- The egg-shaped body cover of a tabletop robot. Cloth 0.5 mm thick is bonded over it.
- Datum: the swivel axis and the table.
- It rests on four posts, tops at 116 mm, 73 mm from the axis, 30° either side of left and right, with 3.4 mm holes for fixing from below.
- Its edge sits over a ring at 62 mm, with cloth between. A lip of 91.4 mm radius centres it.
- Neck tube, 14 mm ahead of the axis: foot at 132 mm, 37.9 mm radius, widening upward by 1.8° per side; fixings at 33 mm radius, at the rear and 35° either side of front. A frame 59 mm wide passes through.
- A 2 mm shoulder panel with microphones lies flush in a 38° slope that crosses the neck's axis at 170.3 mm.
- Sound leaves at the front, 88.5 mm up; air at the rear, 112 mm up, through a duct 84 by 42 mm inside.
- A hand twists it with 100 N at the rim. 3,000 a year.

This large curved skin has to take adhesive and hold screws, so it is moulded ABS with a 2.2 mm wall. It draws upward off the core. Only the two grilles lie across that direction, and each gets a slide: 31 holes of 5 mm at the front, twelve upright slots at the rear with about 1,800 mm² open.

Four bosses come down to the posts, each tied to the wall by a rib. The 100 N twist is 9.4 N m, or 32 N at each screw.

The neck stands in a well with 0.8 mm all round, where the cloth's edge can be tucked. The shoulder has a pocket 1.5 mm deep, which with the cloth round it takes the 2 mm panel flush. The 2 mm ledge under it is opened by an arc-shaped window for the microphones. The gate sits on a flat at the rear edge, 0.6 mm in, so its stub can't press through the cloth.

The part in CadQuery (millimetres):

```python
"""Body shell."""

from math import cos, radians, sin, sqrt, tan
import cadquery as cq

DRAFT = 1  # degrees on the lugs round the neck's screws
PIN_DRAFT = 0.5  # degrees in cored holes, and on bosses, ribs and the gate's flat
RIB = 1.4  # ribs behind walls
COVE, ROOT = 1, 0.6  # radii in the inside corners of walls, and at the roots of ribs and bosses
BOSS, PILOT, CLEAR = 6.4, 2.3, 3.4  # boss, pilot and clearance hole of a 2.9 or M3 screw
GATE_SUNK, GATE_NOTCH = 0.6, 6  # a flat or a notch keeps the gate's stub off what lies against it
RIM_R = 88
RING_TOP = 62
RING_R = 94
POST_R = 73
POST_TOP = 116
POST_ANGLES = (30, 150, 210, 330)
BODY_CURVE = ((94.4, RING_TOP), (93.8, 147), (36, 203), (0, 203))  # Bezier poles: radius, height
CLOTH = 0.5
SHELL_WALL = 2.2
NECK_Y = -14  # the neck stands a little ahead of the swivel axis
SHOULDER_Z, SHOULDER_SLOPE = 170.3, 38  # the slanted shoulder, on the neck's axis
POCKET_Y, POCKET_A, POCKET_B, POCKET_END = -33.5, 56.8, 51.3, 0  # the shoulder insert's outline, seen from above; it leaves the shell a rim that fills
INSERT_T, LEDGE_T = 1.5, 2  # shoulder insert and the floor under it
POCKET_DEPTH = CLOTH + INSERT_T
WELL_Z, WELL_GAP, WELL_WALL, WELL_HOLE = 132, 0.8, 2, 34.5  # the neck tube stands in a well
GRILLE_HOLE, GRILLE_PITCH, GRILLE_FROM = 5, 6.3, 64  # 57 percent open; where its pins end inside
SOUND_Z, SOUND_ROWS = 88.5, (5, 6, 5, 2)  # holes in each row of the front grille, from the middle out
AIR_SLOT, AIR_SLOTS = 4.2, (38, 38, 38, 38, 37, 31)  # the rear grille: its slots' width, and their lengths from the middle out
MIC_Y, MIC_R, MIC_W, MIC_ARC = -12, 54, 12, 54  # the microphone board's arc under the shoulder
NECK_R = 40.1
NECK_TAPER = 1.8
SEAM_Z = 202.3
NECK_SCREW_R = 33
NECK_SCREW_ANGLES = (90, 235, 305)
MAIN_Z = 112
BIG = 600  # larger than the part, for cutting away all that lies beyond a plane


def polar(r, angle, x=0, y=0):
    return x + r * cos(radians(angle)), y + r * sin(radians(angle))


POSTS = [polar(POST_R, a) for a in POST_ANGLES]
SHELL_GATE = BODY_CURVE[0][0] - CLOTH - GATE_SUNK
SHOULDER = cq.Plane(
    origin=(0, NECK_Y, SHOULDER_Z),
    xDir=(1, 0, 0),
    normal=(0, -sin(radians(SHOULDER_SLOPE)), cos(radians(SHOULDER_SLOPE))),
)


def slope(angle):
    return tan(radians(angle))


def rod(d, start, end, at, draft=PIN_DRAFT):
    """A round boss or hole along z: d across at start, widening by the draft toward end."""
    wide = d + 2 * abs(end - start) * slope(draft)
    low, high = (d, wide) if end > start else (wide, d)
    cone = cq.Solid.makeCone(low / 2, high / 2, abs(end - start), cq.Vector(at[0], at[1], min(start, end)))
    return cq.Workplane(obj=cone)


def block(w, h, r, start, end, at=(0, 0), draft=DRAFT, turn=0):
    """A solid along z with round corners: w by h at start, widening by the draft toward end."""
    grow = abs(end - start) * slope(draft)
    outline = cq.Sketch().rect(w + 2 * grow, h + 2 * grow)
    if r:
        outline = outline.vertices().fillet(r + grow)
    root = cq.Plane(origin=(at[0], at[1], end), xDir=(*polar(1, turn), 0), normal=(0, 0, start - end))
    return cq.Workplane(root).placeSketch(outline).extrude(abs(end - start), taper=draft)


def meeting(part, *before):
    """The edges of a part that lie on no edge of the shapes it was made from."""
    old = cq.Compound.makeCompound([e for shape in before for e in shape.edges().vals()])
    return part.edges().filter(lambda e: cq.Vertex.makeVertex(*e.positionAt(0.5).toTuple()).distance(old) > 0.001)


def inside(poles, inset, last=1.0):
    """Points that lie inset inside a Bezier curve."""
    curve = cq.Edge.makeBezier([cq.Vector(*p) for p in poles])
    points = []
    for k in range(17):
        p, t = curve.positionAt(last * k / 16), curve.tangentAt(last * k / 16)
        points.append((p.x - t.y * inset, p.y + t.x * inset))
    return points


def onward(near, end, z):
    """Where the line from near through end reaches the height z."""
    return end[0] + (end[0] - near[0]) * (z - end[1]) / (end[1] - near[1]), z


def above_shoulder(depth):
    """All that lies above a plane so far under the shoulder's face."""
    return cq.Workplane(SHOULDER).workplane(offset=-depth).rect(BIG, BIG).extrude(BIG)


def body_skin(inset, shoulder):
    """The egg, inset from the cloth's outside, and cut so far under the shoulder's face."""
    line = inside(BODY_CURVE, inset, 0.95)
    line = [onward(line[1], line[0], RING_TOP - 6), *line]
    return (
        cq.Workplane("XZ")
        .spline(line)
        .lineTo(0, line[-1][1])
        .lineTo(0, line[0][1])
        .close()
        .revolve(360, (0, 0), (0, 1))
        .cut(above_shoulder(shoulder))
    )


def neck_radius(z):
    return NECK_R + (z - SEAM_Z) * slope(NECK_TAPER)


def neck_cone(grow, bottom, top=SEAM_Z + 12):
    """The neck tube's outer cone, grown all round."""
    return cq.Solid.makeCone(neck_radius(bottom) + grow, neck_radius(top) + grow, top - bottom, cq.Vector(0, NECK_Y, bottom))


def pocket(grow, depth):
    """The shoulder insert's pocket, grown all round, down to depth under the shoulder."""
    behind = cq.Workplane("XZ", origin=(0, POCKET_END + grow, 0)).rect(BIG, BIG).extrude(-BIG)
    return (
        cq.Workplane("XY", origin=(0, POCKET_Y, RING_TOP))
        .ellipse(POCKET_A + grow, POCKET_B + grow)
        .extrude(SEAM_Z)
        .cut(behind)
        .intersect(above_shoulder(depth))
        .faces("<Z")
        .edges()
        .fillet(ROOT)
    )


def mic_band(grow):
    """The microphone board's outline in the middle of the pocket's floor, grown all round."""
    outer, inner = MIC_R + MIC_W / 2 + grow, MIC_R - MIC_W / 2 - grow
    first, last = -90 - MIC_ARC, -90 + MIC_ARC
    outline = (
        cq.Workplane(SHOULDER)
        .workplane(offset=-POCKET_DEPTH - LEDGE_T / 2)
        .moveTo(*polar(outer, first, 0, MIC_Y))
        .threePointArc(polar(outer, -90, 0, MIC_Y), polar(outer, last, 0, MIC_Y))
        .tangentArcPoint(polar(inner, last, 0, MIC_Y), relative=False)
        .threePointArc(polar(inner, -90, 0, MIC_Y), polar(inner, first, 0, MIC_Y))
        .tangentArcPoint(polar(outer, first, 0, MIC_Y), relative=False)
        .close()
    )
    return cq.Face.makeFromWires(outline.val())


def sound_grille():
    """Pins for a staggered field of holes through the shell's front."""
    rows = [(j, SOUND_ROWS[abs(j)]) for j in range(1 - len(SOUND_ROWS), len(SOUND_ROWS))]
    spots = [(GRILLE_PITCH * (i - (count - 1) / 2), GRILLE_PITCH * j * sqrt(3) / 2) for j, count in rows for i in range(count)]
    return (
        cq.Workplane("XZ", origin=(0, -GRILLE_FROM, SOUND_Z))
        .pushPoints(spots)
        .circle(GRILLE_HOLE / 2)
        .extrude(RING_R - GRILLE_FROM)
    )


def air_grille():
    """Blades for a row of upright slots through the shell's back."""
    blades = cq.Workplane("XZ", origin=(0, GRILLE_FROM, MAIN_Z))
    for k, length in enumerate(AIR_SLOTS):
        blades = blades.pushPoints([(side * (k + 0.5) * GRILLE_PITCH, 0) for side in (-1, 1)]).slot2D(length, AIR_SLOT, 90)
    return blades.extrude(GRILLE_FROM - RING_R)


def neck_lugs(top, root, wide):
    """Three lugs inside the neck's foot, round its screws."""
    return [block(wide + 4, wide, wide / 2 - 0.1, top, root, polar(NECK_SCREW_R + 2, a, 0, NECK_Y), DRAFT, a) for a in NECK_SCREW_ANGLES]


def mic_window():
    """The window for the microphone board in the pocket's floor."""
    band = mic_band(1.2)
    return (
        cq.Workplane(obj=cq.Solid.extrudeLinear(band, cq.Vector(0, 0, 12)))
        .union(cq.Workplane(obj=cq.Solid.extrudeLinear(band, cq.Vector(0, 0, -12))))
        .cut(neck_cone(WELL_GAP + WELL_WALL + 0.6, RING_TOP))
    )


# screw bosses, each with a rib out to the wall
boss = rod(BOSS, POST_TOP, SHOULDER_Z, (POST_R, 0)).union(
    block(RIM_R - POST_R, RIB, 0, POST_TOP + 1, SHOULDER_Z, ((POST_R + RIM_R) / 2, 0), PIN_DRAFT)
)
bosses = cq.Workplane("XY").newObject([boss.rotate((0, 0, 0), (0, 0, 1), a).val() for a in POST_ANGLES])

# the room inside the shell and under its shoulder
room = body_skin(CLOTH + SHELL_WALL, POCKET_DEPTH + LEDGE_T).cut(neck_cone(WELL_GAP + WELL_WALL, WELL_Z - WELL_WALL))
room = (
    room.edges()
    .filter(lambda e: e.BoundingBox().zmin > RING_TOP and e.BoundingBox().ylen > 1)  # all corners but the open foot's
    .fillet(COVE)
)
room = meeting(room.cut(bosses), room, bosses).fillet(ROOT)

# the way through the well's floor
floor = cq.Workplane("XY", origin=(0, NECK_Y, WELL_Z - WELL_WALL - 1))
way = floor.circle(WELL_HOLE).extrude(WELL_WALL + 2)
for lug in neck_lugs(WELL_Z + 2, WELL_Z - WELL_WALL - 2, BOSS + 0.6):
    way = way.cut(lug)

shell = (
    body_skin(CLOTH, CLOTH)
    .cut(cq.Workplane("XY").rect(BIG, BIG).extrude(RING_TOP + CLOTH))
    .cut(pocket(CLOTH, POCKET_DEPTH))
    .cut(neck_cone(WELL_GAP, WELL_Z))
    .edges(cq.selectors.NearestToPointSelector((0, NECK_Y, WELL_Z)))
    .fillet(WELL_GAP)  # the neck tube's foot stands inside it
    .cut(room)
)
for post in POSTS:
    shell = shell.cut(rod(PILOT, POST_TOP + 15, POST_TOP, post))
screws = floor.pushPoints([polar(NECK_SCREW_R, a) for a in NECK_SCREW_ANGLES]).circle(CLEAR / 2).extrude(WELL_WALL + 2)
notch = floor.pushPoints([(0, -WELL_HOLE - 0.9)]).circle(GATE_NOTCH / 2).extrude(WELL_WALL + 2)  # for the neck tube's gate
shell = shell.cut(way).cut(mic_window()).cut(screws).cut(notch).cut(sound_grille()).cut(air_grille())

# a flat at the rear keeps the gate's stub off the cloth
flat = cq.Plane(origin=(0, SHELL_GATE, RING_TOP + CLOTH), xDir=(1, 0, 0), normal=(0, 1, slope(PIN_DRAFT)))
shell = shell.cut(cq.Workplane(flat).rect(BIG, BIG).extrude(RING_R))

result = shell
```
